This part holds the crank bearings of a road bicycle at the bottom of its frame. 20,000 are needed a year.

- Datum: the crank axis and the frame's middle plane.
- Two bearing cups, 41.05 mm in diameter, press 9 mm deep into the ends. The bore must be 40.95 to 41.00 mm and the end faces 86.5 mm apart.
- The frame around it is heat-treatable 6061 aluminium: two 2 mm shells that close round it, and two oval chainstays, 25 mm deep and 15 mm wide, centred 24 mm to each side. All are joined to it for good.
- A 5 mm brake hose crosses above it, so its outside must stay within 52 mm diameter.
- Each bearing may load it with 6 kN across the axis.
- Rain and road salt reach it.

The bore and the length are given, so the choices are material, wall and when to bore. The shell is 6061-T6, like the frame, so that it can be welded in and heat treated with it. It is a plain ring turned from tube, 50 mm outside. That leaves 1 mm to the hose's limit and a wall of 4.5 mm, against 2 mm in the shells that are welded to it.

Welding pulls a ring out of round by more than the 0.05 mm that the press fit allows, and the quench in the heat treatment can move it again. The bore is therefore cut to 40.96 mm only after the frame is welded and heat treated. Under 6 kN a cup presses on 41 x 9 mm, which is about 16 MPa, so the seat needs no steel insert.

The part in FreeCAD (millimetres):

```python
"""Bracket shell."""

import FreeCAD as App
import Part
from FreeCAD import Vector

SHELL_HALF = 43.25
SHELL_BORE = 40.96
SHELL_D = 50

upper = Part.makeCylinder(SHELL_D / 2, SHELL_HALF).cut(
    Part.makeCylinder(SHELL_BORE / 2, SHELL_HALF)
)
lower = upper.translated(Vector(0, 0, -SHELL_HALF))

result = upper.fuse(lower)
Part.show(result)
```
